Two short connections join a diaphragm pump to the fixed units on either side of it in a crop sprayer. The pump stands on rubber feet and shakes; its neighbours must not.

- The bodies of pump and neighbour are 110 mm apart, face to face, with their ports in line.
- From each face a ribbed tail of 19.4 mm diameter stands 32 mm into the gap.
- A screw clip for a 26 mm outside diameter closes over each tail.
- Liquid: water with crop chemicals, 16 L/min. One connection is under suction, the other under 5 bar at most.
- The workshop replaces them in the field.
- 120 a year.

What matters is the free length between the tails, 110 − 2 × 32 = 46 mm, which has to take up the pump's shaking. A rubber hose does that and seals on the tails by itself. EPDM stands water-based crop chemicals and weather.

The bore is 19 mm, so it stretches by 0.4 mm over the tails. The outside is 26 mm to suit the clips. That leaves a wall of 3.5 mm, which is thick for its bore, so that suction doesn't flatten it. At 5 bar it carries 0.5 × 19 / 7 = 1.4 MPa, and plain rubber can't bear that: with a modulus of about 5 MPa it stretches by a fifth or more in girth, thins and balloons, and may burst and spray chemicals. So the coil is EPDM hose of 19 × 26 mm with a textile braid in its wall, rated for 10 bar or more, at least twice what the pump can give. The braid carries the pressure; it isn't drawn.

I cut it 106 mm long. It then stops 2 mm short of each body and covers 30 mm of each tail, room enough for a clip. Both places take the same piece. It has no moulded ends or bends, so the workshop can cut a new one from the coil with a knife.

CAD program (build123d, mm):

```python
"""Pump hose."""

from build123d import *

HOSE_D = 20
HOSE_BORE = 13
SUCTION_D = 26  # braided EPDM hose 19 x 26 for 10 bar or more; the braid isn't drawn
PUMP_GAP = 110
RIGHT = Vector(1, 0, 0)


def rod(d, start, way, length, mode=Mode.ADD):
    """A cylinder in the piece being built."""
    add(Solid.make_cylinder(d / 2, length, Plane(start, z_dir=way)), mode=mode)


def bore(d, start, way, length):
    rod(d, start, way, length, Mode.SUBTRACT)


PUMP_HOSE_L = PUMP_GAP - 4
d = SUCTION_D
length = PUMP_HOSE_L

with BuildPart() as part:
    rod(d, (0, 0, 0), RIGHT, length)
    bore(d - HOSE_D + HOSE_BORE, (0, 0, 0), RIGHT, length)

result = part.part
```
